- Half of a toy dinosaur's two-clawed left hand, on the side toward the body. It turns at the wrist and is posed by a child.
- All sizes in mm, from the side view (x to the tail, y up) and the hand's parting (z = 0).
- Wrist axis (−82, 214): a 4 mm pin carrying an O-ring of 1.5 mm cord, shared with the other half.
- The forearm's cheek is 13 across. Inside it, this half has a round room 10.6 across and 2.5 deep, open for a neck 7 wide that swings ±30° about the line to (−91, 221.5).
- Other half: the palms meet along (−90, 215)/(−80, 223), (−92, 216)/(−86, 227) and (−95, 217)/(−95, 227.5). It has a spigot 4.2 across and 1 long at (−91, 221.5), where a 2.3 mm screw enters from this side.
- Each half should show one claw, apart from the other.
- Wrist twist: 0.34 N m. Yearly need: 60,000.

The palm is at most 6.5 mm deep, so I leave it solid in ABS; the screw's well takes out its middle.

A tongue 10 mm across and 2.4 mm thick reaches into the forearm on a 7 mm neck. With the other half the neck is 4.8 mm thick, and 0.34 N m bends it with 340 / (4.8 × 7² / 6) = 9 MPa. The pin's hole is 4.25 mm. Half of the O-ring's groove is sunk 1 mm into the parting face, so the two halves trap the ring.

The palm is cut away to 13.6 mm round the wrist and clears the forearm's cheek by 0.3 mm.

Forward of x = −97 the first 1.5 mm above the parting is removed. With the same cut in the other half, two claws stand 3 mm apart.

The tongue has a flat 0.6 mm inside its circle for the gate, so the vestige cannot rub in the forearm.

The model, in build123d:

```python
"""Left hand inner."""

import math
from collections import namedtuple
from functools import cache
from itertools import accumulate
from build123d import *

DRAFT = 1.0
RIM_DRAFT = 3.0
SKIRT = 1.0
PLAY = 0.25
LEAD = 0.3
Screw = namedtuple("Screw", "d length head head_height pilot clear boss well floor")
LARGE, SMALL = Screw(2.6, 8, 4.9, 2.16, 2.1, 2.9, 5.6, 5.6, 2.0), Screw(2.3, 6, 4.4, 1.91, 1.8, 2.6, 5.0, 5.0, 1.4)
SPIGOT = 1.0  # each pilot boss enters its mate this far and locates the halves
FLOAT, SEAT_SLOT = 0.6, 1.0  # on large shells, whose shrinkage scatters: how much wider the seats that don't locate are, and the travel in the slotted one
HAND = ((-90, 215, -80, 223, 5, 3, 3, 0.5), (-92, 216, -86, 227, 6.5, 3, 3, 0.5), (-95, 217, -95, 227.5, 6.5, 3, 3, 0.5), (-101, 217.5, -104, 224.5, 6, 3, 3, 0.5),
        (-104.5, 215, -110, 218.5, 5.5, 3, 3, 0.5), (-106, 210, -109.5, 210, 4.4, 2.6, 2.6, 0.5), (-106.3, 207, -108, 207, 3, 2.4, 2.4, 0.5))
WRIST = (-82, 214)
HAND_SCREW = (-91, 221.5)
WRIST_CHEEK = 13.0
WRIST_TONGUE = (10.0, 2.4, 7.0)
WRIST_PIN = 4.0
GATE_FLAT = 0.6  # on the wrist's tongue: the gate's vestige stays clear of the forearm
ARM_RING = (7.5, 1.5)
ADD = Mode.ADD
CUT = Mode.SUBTRACT


def tan(degrees):
    return math.tan(math.radians(degrees))


def polar(at, radius, degrees):
    return (at[0] + radius * math.cos(math.radians(degrees)), at[1] + radius * math.sin(math.radians(degrees)))


def bearing(a, b):
    return math.degrees(math.atan2(b[1] - a[1], b[0] - a[0]))


def grown(points, by):
    """The corners of a closed outline, moved outward."""
    turn = math.copysign(1, sum(p[0] * q[1] - q[0] * p[1] for p, q in zip(points, [*points[1:], points[0]])))
    out = []
    for k, p in enumerate(points):
        a, b = (Vector(p) - Vector(points[k - 1])).normalized(), (Vector(points[(k + 1) % len(points)]) - Vector(p)).normalized()
        shift = Vector(a.Y + b.Y, -a.X - b.X) * (turn * by / (1 + a.dot(b)))
        out.append((p[0] + shift.X, p[1] + shift.Y))
    return out


def contour(outline, grow=0.0, z=0.0):
    """The edges of a closed outline. Points of it are joined by lines; a list of points among them is a smooth run."""
    runs = [run if isinstance(run, list) else [run] for run in outline]
    points, edges, k = [Vector(*p, z) for p in grown([p for run in runs for p in run], grow)], [], 0
    if len(runs) == 1:
        return [Edge.make_spline(points, periodic=True, parameters=list(range(len(points) + 1)))]
    for run in runs:
        if len(run) > 1:
            edges.append(Edge.make_spline(points[k:k + len(run)]))
        k += len(run)
        edges.append(Edge.make_line(points[k - 1], points[k % len(points)]))
    return edges


class Slab(BasePartObject):
    """An outline raised from z0 to z1. It is true at z0 and narrows toward z1 by the draft (a negative draft widens it)."""

    def __init__(self, outline, z0, z1, draft=DRAFT, grow=0.0, mode=Mode.ADD):
        foot, head = contour(outline, grow, z0), contour(outline, grow - abs(z1 - z0) * tan(draft), z1)
        sides = [Face(Wire.make_polygon([a @ 0, a @ 1, b @ 1, b @ 0])) if a.geom_type == GeomType.LINE else Face.make_surface_from_curves(a, b) for a, b in zip(foot, head)]
        super().__init__(Solid(Shell([Face(Wire(foot)), Face(Wire(head)), *sides])), mode=mode)


class Post(BasePartObject):
    """A round post of diameter d at z0 that narrows toward z1 by the draft."""

    def __init__(self, d, z0, z1, draft=0.0, mode=Mode.ADD):
        plane, height = Plane((0, 0, z0), x_dir=(1, 0, 0), z_dir=(0, 0, z1 - z0)), abs(z1 - z0)
        super().__init__(Solid.make_cone(d / 2, d / 2 - height * tan(draft), height, plane) if draft else Solid.make_cylinder(d / 2, height, plane), mode=mode)


class Pilot(Post):
    """The cored hole for a tapping screw, from its mouth at z0."""

    def __init__(self, screw, z0, z1, mode=CUT):
        super().__init__(screw.pilot + 0.1, z0, z1, 0.7, mode)


def lead_in(d, z, way, size=LEAD, mode=CUT):
    """Chamfers the mouth, at z, of a hole that runs up (1) or down (-1) from there."""
    Post(d + 2 * size + 0.2, z - way * 0.1, z + way * (size + 0.1), 45, mode=mode)


def spigot(d, z0, z1, draft=0.0, size=LEAD, slope=45):
    """A post that ends at z1 in a lead-in."""
    neck_z = z1 - math.copysign(size, z1 - z0)
    with BuildPart() as pin:
        Post(d, z0, neck_z, draft)
        Post(d - 2 * abs(neck_z - z0) * tan(draft), neck_z, z1, slope)
    add(pin.part)


def bar(a, b, width):
    """The outline of a straight rib from a to b."""
    way = bearing(a, b)
    return [polar(a, width / 2, way - 90), polar(b, width / 2, way - 90), polar(b, width / 2, way + 90), polar(a, width / 2, way + 90)]


def faired(rows):
    """A smooth curve through rows of sizes, as a function of the distance along it, and the distance at which each row lies."""
    steps = [max(abs(v - u) for u, v in zip(a[:5], b[:5])) / 2 + math.dist(a[:5], b[:5]) / 3 for a, b in zip(rows, rows[1:])]
    rates = [[(v - u) / h for u, v in zip(a, b)] for a, b, h in zip(rows, rows[1:], steps)]
    inner = [[(p * j + q * h) / (h + j) for p, q in zip(a, b)] for a, b, h, j in zip(rates, rates[1:], steps, steps[1:])]
    slopes, marks = [rates[0], *inner, rates[-1]], [0, *accumulate(steps)]

    def row(s):
        k = max(0, min(sum(m <= s for m in marks) - 1, len(steps) - 1))
        h, t = steps[k], (s - marks[k]) / steps[k]
        if not 0 <= t <= 1:
            return [a + r * h * t for a, r in zip(rows[k], rates[k])]
        return [(1 + 2 * t) * (1 - t) ** 2 * a + t * (1 - t) ** 2 * h * p + t * t * (3 - 2 * t) * b + t * t * (t - 1) * h * q
                for a, b, p, q in zip(rows[k], rows[k + 1], slopes[k], slopes[k + 1])]

    return row, marks


def rib_points(rib, swells, count):
    """Points over one rib (ax, ay, bx, by, height, fullness at a, fullness at b, place of the crest), from just under the parting at a round to b."""
    ax, ay, bx, by, height, full_a, full_b, crest = rib
    length, fine = math.hypot(bx - ax, by - ay), []
    for k in range(241):
        turn, power, half = math.pi * k / 240, 2 / (full_a if k < 120 else full_b), length * (-crest if k < 120 else 1 - crest)
        rise = math.sin(turn) ** power if 0 < k < 240 else 0
        fine.append((length * crest + (half - math.copysign(height * tan(RIM_DRAFT) * rise, half)) * abs(math.cos(turn)) ** power * (k != 120), (height + SKIRT) * rise - SKIRT))
    run, points, i = [0, *accumulate(math.dist(p, q) for p, q in zip(fine, fine[1:]))], [], 0
    for k in range(count):
        s = run[-1] * k / (count - 1)
        while i < 239 and run[i + 1] < s:
            i += 1
        along, z = (p + (q - p) * (s - run[i]) / (run[i + 1] - run[i]) for p, q in zip(fine[i], fine[i + 1]))
        x, y = ax + (bx - ax) * along / length, ay + (by - ay) * along / length
        swell = sum(high * math.exp(-((x - cx) / rx) ** 2 - ((y - cy) / ry) ** 2) for cx, cy, rx, ry, high in swells)
        points.append(Vector(x, y, z + swell * max(z, 0) / height))
    return points


@cache
def hull(ribs, inset=0.0, span=None, past=(0, 0), lean=(DRAFT, DRAFT), swells=(), grid=(14, 15)):
    """Half of a sculpted body, lofted through its ribs. With inset it is the room inside a wall of that thickness.
    span: the first and last rib; past: how far each end runs on beyond them; lean: the draft of the two end faces."""
    row, marks = faired(ribs)
    first, last = (marks[k] for k in span or (0, -1))
    wires = []
    for k in range(grid[0]):
        s = first - past[0] + (last + past[1] - first + past[0]) * k / (grid[0] - 1)
        points, ahead = rib_points(row(s), swells, grid[1]), rib_points(row(s + 0.2), swells, grid[1])
        across = (points[-1] - points[0]).normalized()
        along = Vector(across.Y, -across.X, 0) * math.copysign(1, Vector(across.Y, -across.X, 0).dot(ahead[grid[1] // 2] - points[grid[1] // 2]))
        shear = tan(lean[0]) - (tan(lean[0]) + tan(lean[1])) * (s - first) / (last - first)
        moved = []
        for i, (p, q) in enumerate(zip(points, ahead)):
            tangent = (points[min(i + 1, grid[1] - 1)] - points[max(i - 1, 0)]).normalized()
            out = across * -tangent.Z + Vector(0, 0, tangent.dot(across))
            steep = min(math.hypot(1, (q - p).dot(out) / max((q - p).dot(along), 1e-6)), 2.5)
            p = p - out * (inset * steep) if 0 < i < grid[1] - 1 else p + across * (inset * steep * (-1 if i else 1)) - Vector(0, 0, inset / 4)
            moved.append(p + along * (shear * p.Z))
        wires.append(Wire([Edge.make_spline(moved, parameters=list(range(grid[1]))), Edge.make_line(moved[-1], moved[0])]))
    return Solid.make_loft(wires)


@cache
def hit(body, start, way):
    """Where a ray first meets a body."""
    return min((p for p, _ in body.find_intersection_points(Axis(start, way))), key=lambda p: (p - Vector(start)).dot(Vector(way)))


def top(body, at):
    """The point of a half body's surface over a point of the side view."""
    return hit(body, (*at, 200), (0, 0, -1))


def trim():
    """Takes off what lies under the parting."""
    Box(800, 800, 50, align=(Align.CENTER, Align.CENTER, Align.MAX), mode=CUT)


def slotted_seat(d, degrees):
    """The room of a spigot's seat that is drawn out in that direction, with its lead-in."""
    with BuildPart() as seat:
        with BuildSketch(Plane.XY.offset(-1)):
            SlotCenterToCenter(SEAT_SLOT, d, degrees)
        extrude(amount=SPIGOT + 1)
        with BuildSketch(Plane.XY.offset(-0.1)):
            SlotCenterToCenter(SEAT_SLOT, d + 2 * LEAD + 0.2, degrees)
        extrude(amount=LEAD + 0.2, taper=45)
    return seat.part


def screw_holes(places, heads, room, screw=LARGE, datum=None):
    """On the side of the heads: a seat, a hole and a well. On the other: a spigot and a pilot hole, cored up to the wall of the room or to given depths.
    With a datum, the round fit there locates the halves, the farthest seat is a slot that points at it and clocks them, and the others are wide."""
    if not heads:
        with Locations(*places):
            spigot(screw.boss - 0.8, 0.5, -SPIGOT)
    with BuildPart() as holes:
        for k, at in enumerate(places):
            with Locations(at):
                if heads:
                    seat, free = screw.boss - 0.7, FLOAT if datum and at != datum else 0
                    if datum and at == max(places, key=lambda place: math.dist(place, datum)):
                        add(slotted_seat(seat, bearing(datum, at)))
                    else:
                        Post(seat + free, -1, SPIGOT)
                        lead_in(seat + free, 0, 1, mode=ADD)
                    Post(screw.clear + free / 2, 0, SPIGOT + screw.floor + 1)
                    Post(screw.well, SPIGOT + screw.floor, 50, -DRAFT)
                else:
                    depth = min(top(room, polar(at, 1.2, a)).Z - 0.2 for a in (0, 90, 180, 270)) if isinstance(room, Solid) else room[k]
                    Pilot(screw, -SPIGOT - 0.1, max(screw.length - screw.floor - 0.3, min(8 * screw.pilot, depth)), ADD)
    add(holes.part, mode=CUT)


def ring_seat(journal, z0, z1, mode=CUT):
    """The room for a friction ring round a journal."""
    Post(journal + 1.6 * ARM_RING[1], z0, z1, mode=mode)


@cache
def hand_half(inner):
    """Each half carries one of the two fingers."""
    with BuildPart() as hand:
        add(hull(HAND, grid=(16, 11)))
        with Locations(WRIST):
            Post(WRIST_CHEEK + 0.6, -2, 9, -DRAFT, mode=CUT)
        Slab(bar(WRIST, polar(WRIST, 8.4, bearing(WRIST, HAND_SCREW)), WRIST_TONGUE[2]), -1.2, WRIST_TONGUE[1], 0)
        with Locations(WRIST):
            Post(WRIST_TONGUE[0], -1.2, WRIST_TONGUE[1])
            Post(WRIST_PIN + PLAY, -2, 5, mode=CUT)
            ring_seat(WRIST_PIN, -2, 1)
            Slab(bar((WRIST_TONGUE[0] / 2 - GATE_FLAT, 0), (WRIST_TONGUE[0], 0), WRIST_TONGUE[0]), -2, 5, 0, mode=CUT)
        Slab(((-97, 200), (-97, 232), (-115, 232), (-115, 200)), 1.5, -2, 0, mode=CUT)
        trim()
        screw_holes((HAND_SCREW,), inner, (0,), SMALL)
    return hand.part


def tapping_screw(screw):
    with BuildPart() as part:
        with BuildSketch(Plane.XZ):
            Polygon((0, -screw.length), (0.25, -screw.length), (screw.d / 2, 0.8 * screw.d - screw.length), (screw.d / 2, 0), (screw.head / 2, 0),
                    (screw.head / 2, 0.58 * screw.head_height), (screw.head / 3, screw.head_height), (0, screw.head_height), align=None)
        revolve(axis=Axis.Z)
    return part.part


def make_screw():
    return tapping_screw(LARGE)


screw = make_screw()
piece = hand_half(True)

with BuildPart() as other:
    add(piece.mirror(Plane.XY))

result = other.part
```
